A tool-holder body must carry Morse 2 drills in a BT40 spindle, seating on a 7:24 cone, 44.45 mm at the gauge line (datum) and 65.4 mm long, with a 63 mm flange from 2 to 27 mm ahead, a 60 degree gripper groove at 16.6 mm (10 mm wide, 53 mm root) and two slots for 15.9 mm keys, floors 22.6 mm from the axis. Its small end takes an M16 x 2 pull stud (17 mm pilot, full thread to 30 mm, 12 kN), and its nose takes the drill's taper, 17.78 mm at the mouth and narrowing 0.04995 mm per mm, whose 6.3 mm tang ends 75 mm in and needs 8 mm behind it for a drift. The drill brings 5 kN and 50 N m among chips and coolant, the nose face may stand 70 mm out, run-out is 0.01 mm, and 1,500 are needed yearly.

The tang's place settles the layout. With the nose face at 60 mm, a drift slot 22 mm long lies wholly in the cone, from 2.5 to 24.5 mm behind the gauge line, and leaves 9.5 mm behind the tang on its centreline, though only 7.2 mm at the tang's faces, where the slot's end is round. At 70 mm it would cut across the gauge line.

The slot is 6.6 mm wide, so its walls catch the tang if the taper slips. The 14 mm tap drill hole opens into it, which gives the tap chip room and drains quench oil.

The tapers need a hard skin and the stud thread a tough one, so the steel is 16MnCr5, case-hardened with the thread masked. At this volume it is turned from 65 mm bar, slotted from two sides, then ground.

Grinding asks for 60 degree centre seats in both mouths, a 44 mm neck behind the flange, a 17.6 mm relief behind the pilot and a 14.9 mm bore at the socket's end. The 32 mm nose leaves a 7.1 mm wall where the socket's taper starts.

The model, in CadQuery:

```python
"""Body."""

from math import radians, sqrt, tan
import cadquery as cq

GAUGE_D = 44.45
SHANK_L = 65.4
SHANK_SLOPE = 7 / 24 / 2  # a side
CHAMFER = 1
NECK_D = 44
NECK_RAMP = 0.5
NECK_FILLET = 0.5
FLANGE_D = 63
FLANGE_BACK = 2
FLANGE_FRONT = 27
GROOVE_AT = 16.6
GROOVE_W = 10
GROOVE_ROOT_D = 53
GROOVE_ANGLE = 60
GROOVE_FILLET = 0.5
DRIVE_W = 16.1
DRIVE_FLOOR = 22.6
DRIVE_L = 21.5
DRIVE_FILLET = 0.5
SLOT_CHAMFER = 0.8
PILOT_D = 17
PILOT_DEPTH = 9
RELIEF_D = 17.6
RELIEF_W = 2
THREAD_D = 16
THREAD_PITCH = 2
THREAD_DEPTH = 30  # of full thread
TAP_LEAD = 3 * THREAD_PITCH  # the thread runs out over this length
TAP_DRILL_DEPTH = 45  # it opens into the drift slot
DRILL_POINT = 140
CENTRE_ANGLE = 60
CENTRE_DEPTH = 1.5
GAUGE_L = 60
NOSE_D = 32
NOSE_FILLET = 1
NOSE_CHAMFER = 0.5
MORSE_D = 17.78
MORSE_SLOPE = 0.04995 / 2  # a side
MORSE_END_D = 14.9
MORSE_DEPTH = 67
DRIFT_W = 6.6
DRIFT_L = 22
DRIFT_DEPTH = 62.5  # from the nose's face to the slot's near end
FLARE = 2  # how far a chamfer's cut runs on past its edge
FLANGE_R = FLANGE_D / 2
TAP_DRILL_D = THREAD_D - THREAD_PITCH
TAP_DEPTH = THREAD_DEPTH + TAP_LEAD
CENTRE_SLOPE = tan(radians(CENTRE_ANGLE / 2))
SOCKET_R = MORSE_D / 2 - CENTRE_DEPTH * MORSE_SLOPE  # where the centre seat meets the taper
GROOVE_ROOT_W = GROOVE_W - (FLANGE_D - GROOVE_ROOT_D) * tan(radians(GROOVE_ANGLE / 2))
MORSE_L = (MORSE_D - MORSE_END_D) / 2 / MORSE_SLOPE  # where the taper runs out into the end bore
DRIVE_CENTRE = FLANGE_BACK + DRIVE_L - DRIVE_W / 2  # of the slot's round end
DRIFT_CENTRE = GAUGE_L - DRIFT_DEPTH - DRIFT_L / 2
BACK_RIM = sqrt(FLANGE_R**2 - (DRIVE_W / 2 + SLOT_CHAMFER) ** 2) - SLOT_CHAMFER
FRONT_RIM = FLANGE_R - CHAMFER


def shank_r(z):
    return GAUGE_D / 2 + z * SHANK_SLOPE


def point_l(d):
    """Length of a drill's point."""
    return d / 2 / tan(radians(DRILL_POINT / 2))


def outline():
    """Half section of the solid body: x is the radius, y runs along the axis."""
    points = [
        (0, -SHANK_L), (shank_r(-SHANK_L), -SHANK_L), (GAUGE_D / 2, 0),
        (NECK_D / 2, NECK_RAMP), (NECK_D / 2, FLANGE_BACK),
        (FLANGE_R, FLANGE_BACK), (FLANGE_R, GROOVE_AT - GROOVE_W / 2),
        (GROOVE_ROOT_D / 2, GROOVE_AT - GROOVE_ROOT_W / 2), (GROOVE_ROOT_D / 2, GROOVE_AT + GROOVE_ROOT_W / 2),
        (FLANGE_R, GROOVE_AT + GROOVE_W / 2), (FLANGE_R, FLANGE_FRONT),
        (NOSE_D / 2, FLANGE_FRONT), (NOSE_D / 2, GAUGE_L), (0, GAUGE_L),
    ]

    def corner(r, z):
        return cq.selectors.NearestToPointSelector((r, z, 0))

    return (
        cq.Sketch()
        .polygon(points + points[:1])
        .vertices(corner(shank_r(-SHANK_L), -SHANK_L) + corner(FLANGE_R, FLANGE_BACK) + corner(FLANGE_R, FLANGE_FRONT))
        .chamfer(CHAMFER)
        .reset()
        .vertices(corner(NOSE_D / 2, GAUGE_L))
        .chamfer(NOSE_CHAMFER)
        .reset()
        .vertices(corner(NECK_D / 2, FLANGE_BACK))
        .fillet(NECK_FILLET)
        .reset()
        .vertices(
            corner(GROOVE_ROOT_D / 2, GROOVE_AT - GROOVE_ROOT_W / 2)
            + corner(GROOVE_ROOT_D / 2, GROOVE_AT + GROOVE_ROOT_W / 2)
        )
        .fillet(GROOVE_FILLET)
        .reset()
        .vertices(corner(NOSE_D / 2, FLANGE_FRONT))
        .fillet(NOSE_FILLET)
        .reset()
    )


def drive_slot():
    """The room of the drive slot on the +x side, with its chamfers."""
    half = DRIVE_W / 2
    mouth = (half + FLARE, FLANGE_BACK + SLOT_CHAMFER - FLARE)
    slot = (
        cq.Workplane("YZ", origin=(DRIVE_FLOOR, 0, 0))
        .moveTo(-mouth[0], mouth[1])
        .lineTo(*mouth)
        .lineTo(half, FLANGE_BACK + SLOT_CHAMFER)
        .lineTo(half, DRIVE_CENTRE)
        .threePointArc((0, DRIVE_CENTRE + half), (-half, DRIVE_CENTRE))
        .lineTo(-half, FLANGE_BACK + SLOT_CHAMFER)
        .close()
        .extrude(FLANGE_R - DRIVE_FLOOR + FLARE)
        .faces("<X")
        .edges("not |Y")
        .fillet(DRIVE_FILLET)
    )

    # Chamfered rims: straight on the flange's back land, round on its front land
    back = (
        cq.Workplane("XY")
        .polyline([(BACK_RIM, -half), (BACK_RIM + FLARE, -half - FLARE),
                   (BACK_RIM + FLARE, half + FLARE), (BACK_RIM, half)])
        .close()
        .extrude(GROOVE_AT)
    )
    rim = cq.Location(cq.Plane.named("YZ", (FRONT_RIM, 0, DRIVE_CENTRE)))
    front = cq.Solid.makeCone(half, half + FLARE, FLARE).moved(rim)
    return slot.union(back).union(cq.Workplane(obj=front))


def drift_chamfer():
    """The chamfer round the drift slot's mouth on the +x side; it follows the cone."""
    sections = []
    for rise in (-FLARE, FLARE):
        height = shank_r(DRIFT_CENTRE) - CHAMFER + rise
        width = DRIFT_W + 2 * rise
        plane = cq.Plane((height, 0, DRIFT_CENTRE), (SHANK_SLOPE, 0, 1), (1, 0, -SHANK_SLOPE))
        length = (DRIFT_L - DRIFT_W) * sqrt(1 + SHANK_SLOPE**2) + width
        sections.append(cq.Workplane(plane).slot2D(length, width).val())
    return cq.Workplane(obj=cq.Solid.makeLoft(sections))


body = cq.Workplane("XZ").placeSketch(outline()).revolve(360, (0, 0, 0), (0, 1, 0))

# Pull stud seat: centre seat, pilot, grinding relief, M16 thread and its tap drill hole
stud_seat = (
    cq.Workplane("XZ", origin=(0, 0, -SHANK_L))
    .polyline([
        (0, 0), (PILOT_D / 2 + CENTRE_DEPTH * CENTRE_SLOPE, 0), (PILOT_D / 2, CENTRE_DEPTH),
        (PILOT_D / 2, PILOT_DEPTH - RELIEF_W), (RELIEF_D / 2, PILOT_DEPTH - RELIEF_W),
        (RELIEF_D / 2, PILOT_DEPTH), (THREAD_D / 2, PILOT_DEPTH), (THREAD_D / 2, TAP_DEPTH),
        (TAP_DRILL_D / 2, TAP_DEPTH), (TAP_DRILL_D / 2, TAP_DRILL_DEPTH),
        (0, TAP_DRILL_DEPTH + point_l(TAP_DRILL_D)),
    ])
    .close()
    .revolve(360, (0, 0, 0), (0, 1, 0))
)
body = body.cut(stud_seat)

# Morse 2 socket with its centre seat and its end bore
socket = (
    cq.Workplane("XZ", origin=(0, 0, GAUGE_L))
    .polyline([
        (0, 0), (0, -MORSE_DEPTH - point_l(MORSE_END_D)), (MORSE_END_D / 2, -MORSE_DEPTH),
        (MORSE_END_D / 2, -MORSE_L), (SOCKET_R, -CENTRE_DEPTH),
        (SOCKET_R + CENTRE_DEPTH * CENTRE_SLOPE, 0),
    ])
    .close()
    .revolve(360, (0, 0, 0), (0, 1, 0))
)
body = body.cut(socket)

# Drift slot, right through
drift_slot = (
    cq.Workplane("YZ", origin=(0, 0, DRIFT_CENTRE))
    .slot2D(DRIFT_L, DRIFT_W, 90)
    .extrude(FLANGE_R, both=True)
)
body = body.cut(drift_slot)

# Two drive slots, in line with the drift slot's two mouths
for tool in (drive_slot(), drift_chamfer()):
    body = body.cut(tool).cut(tool.rotate((0, 0, 0), (0, 0, 1), 180))

result = body
```
